Output flange and shaft of an outer-rotor motor, 1,500 a year. Heights in mm above the motor's rear face; output face at 33.

**Customer side:** four M3 on a 25 circle, six M2.5 on a 44 circle, one pair in line with two M3, a 12.7 H7 bore for a spigot 18 long. 153 N at the face, any direction; 0.7 N m.

**Shaft:** front bearing bore 17, 22 to 27, inner ring 19.9 outside; rear bearing bore 15, 10 to 14. An M14 x 0.5 nut below clamps both, and a spacer, upward with 1.4 kN. Encoder magnet 8 x 2.5, lower face at 6.8.

**Rim:** steel ring, bore 46.8, outside 49, top at 30. It holds 28 magnets, 3.5 wide, inner faces on 44, tops at 28.5, which need even spacing.

**Keep clear:** bearing tube, 28 across, to 27.5; stator, 43.4 across, to 27.9; coils to 30.2 between radii 15.6 and 19.8; capacitors under the shaft's end, up to 6.8.

Flange and shaft are one piece of aluminium 6061, so there is no joint to run out. Journals, thread, spigot and magnet seat are turned in one chucking; holes and magnet pockets are milled.

The customer's bore is 21.5 mm deep and ends at a 7 mm lip, against which the encoder magnet is glued from behind. The rear journal keeps a 1.14 mm wall round that bore; 1.4 kN over its 50 mm² is 28 MPa. A 19.2 mm hub bears on the front inner ring only.

A boss gives the M3 threads 4.5 mm, 1.5 diameters. Around it the plate thins to 1.5 mm to clear the coils. The M2.5 holes take 2.5 mm of screw and keep a floor of about 0.6 mm, so that neither screws nor chips reach the magnets.

The spigot for the ring is 46.76 mm across and 3 mm long. Its lower half is cut into 28 pockets, 3.6 mm wide, which space the magnets and take their torque.

The part in build123d (millimetres):

```python
"""Rotor cap, output face up. The constants give heights above the motor's rear face; the part is built with z = 0 at its shaft's end, 7.3 above that face."""

import math
from build123d import *

OUTER_D = 49
HEIGHT = 33
RIM_Z = 30
LEAD_IN = 0.3
EDGE = 0.1  # broken edges at the seams and round the tapped holes
COAT_ALLOWANCE = 0.01  # anodising closes a bore by this much
M2_5 = (2.5, 0.45)
M3 = (3, 0.5)
M14_FINE = (14, 0.5)
DRILL_POINT = 118
THREAD_RUN_OUT = 0.8  # tap drill beyond a blind thread
CAP_CHAMFER = 0.8
PILOT_D = 12.71  # middle of 12.7 H7, for a 1/2 inch spigot; the encoder magnet closes the bore's floor
BORE_D = PILOT_D + COAT_ALLOWANCE
BORE_DEPTH = 21.5
LIP_D = 7
OUTPUT_PCD, OUTPUT_HOLES = 25, 4  # M3 through; a screw may enter 5 at most, which leaves 0.5 to the base's tube
RIM_PCD, RIM_HOLES = 44, 6  # M2.5
RIM_DEPTH = 2.5  # the most that a screw may enter; a floor keeps screws and chips from the magnets
FRONT_BEARING = (17, 26, 5, 19.9, 24)  # 6803
REAR_BEARING = (15, 21, 4, 17, 19.2)  # 6702
FRONT_BEARING_Z = 22
HUB_Z = FRONT_BEARING_Z + FRONT_BEARING[2]
CAP_PLATE = 1.5
LAND_Z = 28.5  # face of the boss, which gives the M3 threads 1.5 d, and of the land that the magnets end on
HUB_D, BOSS_D, LAND_D = 19.2, 30, 40.7
CROWN_BORE = 44.4  # the spigot runs on down to HUB_Z as a crown, with a tooth between each two magnets
FRONT_JOURNAL_D, REAR_JOURNAL_D = FRONT_BEARING[0], REAR_BEARING[0]  # j6: a push fit cold, 0.01 tighter at 80 C
JOURNAL_STEP_Z = FRONT_BEARING_Z + 0.2  # inside the front ring, clear of the spacer
RELIEF_D, RELIEF_W, RELIEF_Z = 13.3, 1.1, 9.3  # behind the nut's thread; it ends inside the rear ring
SHAFT_END_Z = 7.3  # 0.5 above the capacitors under it
ENCODER_MAGNET_D, ENCODER_MAGNET_H, ENCODER_MAGNET_Z = 8, 2.5, 6.8
LIP_Z = ENCODER_MAGNET_Z + ENCODER_MAGNET_H
GLUE_PLAY = 0.05  # on the diameter of stack and encoder magnet, and behind each pole magnet
MAGNET_SEAT_D = ENCODER_MAGNET_D + GLUE_PLAY
POLES = 28
STATOR_D = 43.4
AIR_GAP = 0.3
MAGNET_T = 1.35
MAGNET_W = 3.5
RING_BORE = STATOR_D + 2 * (AIR_GAP + MAGNET_T + GLUE_PLAY)
SPIGOT_D = RING_BORE - 0.04  # bonded slip fit: at 120 C the aluminium strains the ring by 245 MPa at most
POCKET_W = MAGNET_W + 0.1


def polar(r, angle):
    return r * math.cos(math.radians(angle)), r * math.sin(math.radians(angle))


def bolt_circle(d, count, start=0):
    return [polar(d / 2, start + k * 360 / count) for k in range(count)]


OUTPUT_POINTS = bolt_circle(OUTPUT_PCD, OUTPUT_HOLES)
RIM_POINTS = bolt_circle(RIM_PCD, RIM_HOLES)
CAP_SHAFT_SIDE = [
    (RELIEF_D, SHAFT_END_Z), (M14_FINE[0], SHAFT_END_Z + LEAD_IN), (M14_FINE[0], RELIEF_Z + RELIEF_W),
    (REAR_JOURNAL_D - LEAD_IN, RELIEF_Z + RELIEF_W), (REAR_JOURNAL_D, RELIEF_Z + RELIEF_W + LEAD_IN), (REAR_JOURNAL_D, JOURNAL_STEP_Z),
    (FRONT_JOURNAL_D - LEAD_IN, JOURNAL_STEP_Z), (FRONT_JOURNAL_D, JOURNAL_STEP_Z + LEAD_IN), (FRONT_JOURNAL_D, HUB_Z),
    (SPIGOT_D - LEAD_IN, HUB_Z), (SPIGOT_D, HUB_Z + LEAD_IN), (SPIGOT_D, RIM_Z), (OUTER_D - 2 * EDGE, RIM_Z), (OUTER_D, RIM_Z + EDGE)]
CAP_EDGE = [(OUTER_D - 2 * CAP_CHAMFER, HEIGHT), (OUTER_D, HEIGHT - CAP_CHAMFER)]
CAP_BORE = [(BORE_D + 2 * CAP_CHAMFER, HEIGHT), (BORE_D, HEIGHT - CAP_CHAMFER), (BORE_D, HEIGHT - BORE_DEPTH)]
CAP_MAGNET_SEAT = [
    (MAGNET_SEAT_D + 2 * LEAD_IN, SHAFT_END_Z), (MAGNET_SEAT_D, SHAFT_END_Z + LEAD_IN), (MAGNET_SEAT_D, LIP_Z),
    (LIP_D, LIP_Z), (LIP_D, HEIGHT - BORE_DEPTH)]


def half_section(profile, foot=0):
    """A turned piece's section in the XZ plane, lowered by the height of its foot."""
    with BuildSketch(Plane.XZ) as section:
        Polygon(*[(d / 2, z - foot) for d, z in profile], align=None)
    return section.sketch


def blind_thread(thread, depth):
    """A blind tapped hole from z = 0 upward, with its tap drill and drill point."""
    d, pitch = thread
    core, end = d - pitch, depth + THREAD_RUN_OUT
    point = core / 2 / math.tan(math.radians(DRILL_POINT / 2))
    with BuildPart() as hole:
        revolve(half_section([(0, 0), (d, 0), (d, depth), (core, depth), (core, end), (0, end + point)]), Axis.Z)
    return hole.part


with BuildPart() as cap:
    revolve(half_section(CAP_SHAFT_SIDE + CAP_EDGE[::-1] + CAP_BORE + CAP_MAGNET_SEAT[::-1], SHAFT_END_Z), Axis.Z)
    with BuildSketch(Plane.XY.offset(RELIEF_Z - SHAFT_END_Z)):  # thread relief
        Circle(HUB_D / 2)
        Circle(RELIEF_D / 2, mode=Mode.SUBTRACT)
    extrude(amount=RELIEF_W, mode=Mode.SUBTRACT)
    with BuildSketch(Plane.XY.offset(HUB_Z - SHAFT_END_Z)):  # clears bearing and stator, and takes the magnets' ends
        Circle(CROWN_BORE / 2)
        Circle(HUB_D / 2, mode=Mode.SUBTRACT)
        with PolarLocations(CROWN_BORE / 2, POLES):
            Rectangle(POCKET_W, POCKET_W)
    extrude(amount=LAND_Z - HUB_Z, mode=Mode.SUBTRACT)
    with BuildSketch(Plane.XY.offset(LAND_Z - SHAFT_END_Z)):  # room for the coil ends
        Circle(LAND_D / 2)
        Circle(BOSS_D / 2, mode=Mode.SUBTRACT)
    extrude(amount=HEIGHT - CAP_PLATE - LAND_Z, mode=Mode.SUBTRACT)
    with Locations(Plane.XY.offset(HEIGHT - SHAFT_END_Z)):
        with Locations(*OUTPUT_POINTS):
            Hole(M3[0] / 2)
        with Locations(*RIM_POINTS):
            add(blind_thread(M2_5, RIM_DEPTH), rotation=(180, 0, 0), mode=Mode.SUBTRACT)
    chamfer(cap.edges().group_by(Axis.Z)[-1].filter_by(lambda edge: edge.radius < M3[0]), EDGE)

result = cap.part
```
